Outdoor cameras on a mapping cart can be given a light sunshade. This small piece carries the shade and swings with it on the side of the camera.

- Datum: the hinge axis, an M4 screw; z along it from the link's first end face.
- The camera's hinge barrel is 10 mm across and has two gaps for the link, z = -0.4 to 4.4 and 26.6 to 31.4. Between them the barrel is solid.
- In the gaps the camera's wall is 5.5 mm from the axis; beside the barrel it is 6.5 mm away.
- Swing: 90 degrees to each side of straight outward, without touching the camera.
- The shade is held by two M3 screws, at z = 9 and 22, driven from outside.
- Load: the shade's own weight. Sun and dust.
- Six a year.

Two eyes joined by a bridge behind a barrel is an awkward shape to mill, and six a year pay for no tool. Sintered in PA12 it comes out in one piece, and nylon turns on the screw without grease.

The eyes are 4 mm thick, which leaves 0.4 mm on each side in their gaps. Their ends are rounded to 5 mm about the axis, so they keep 0.5 mm from the camera's wall at every angle. The 4.6 mm holes run freely on the M4 screw.

The bridge starts 5.6 mm from the axis, 0.6 mm clear of the barrel, and is 3.9 mm thick. Two 2.5 mm holes go right through it, and the M3 screws cut their own threads there. They may go in 4 mm at most, as an M3x6 does through a 2 mm shade: a longer one can strike the barrel behind the bridge and stop the swing.

The model, in FreeCAD:

```python
"""Shade link. Swings on the hinge screw and takes a sunshade, which is left off; z = 0 is the face of its first eye."""

import math
import FreeCAD as App
import Part
from FreeCAD import Vector

LINK_ZS = (-6, 21)
LINK_W = 4
X = Vector(1, 0, 0)
Z = Vector(0, 0, 1)


def block(xs, ys, zs):
    return Part.makeBox(xs[1] - xs[0], ys[1] - ys[0], zs[1] - zs[0], Vector(xs[0], ys[0], zs[0]))


def pegs(d, spots, along, length):
    return [Part.makeCylinder(d / 2, length, Vector(*s), along) for s in spots]


length = LINK_ZS[1] - LINK_ZS[0] + LINK_W

r = 1.5
mid = r * (1 - math.sqrt(0.5))
outline = Part.Wire([
    Part.Arc(Vector(0, -5, 0), Vector(5, 0, 0), Vector(0, 5, 0)).toShape(),
    Part.LineSegment(Vector(0, 5, 0), Vector(-9.5 + r, 5, 0)).toShape(),
    Part.Arc(Vector(-9.5 + r, 5, 0), Vector(-9.5 + mid, 5 - mid, 0), Vector(-9.5, 5 - r, 0)).toShape(),
    Part.LineSegment(Vector(-9.5, 5 - r, 0), Vector(-9.5, -5 + r, 0)).toShape(),
    Part.Arc(Vector(-9.5, -5 + r, 0), Vector(-9.5 + mid, -5 + mid, 0), Vector(-9.5 + r, -5, 0)).toShape(),
    Part.LineSegment(Vector(-9.5 + r, -5, 0), Vector(0, -5, 0)).toShape(),
])

part = Part.Face(outline).extrude(Z * length)
part = part.cut(block((-5.6, 6), (-6, 6), (LINK_W, length - LINK_W)))
part = part.cut(pegs(4.6, [(0, 0, 0)], Z, length))
part = part.cut(pegs(2.5, [(-9.5, 0, z) for z in (9, length - 9)], X, 4))

result = part.removeSplitter()
Part.show(result)
```
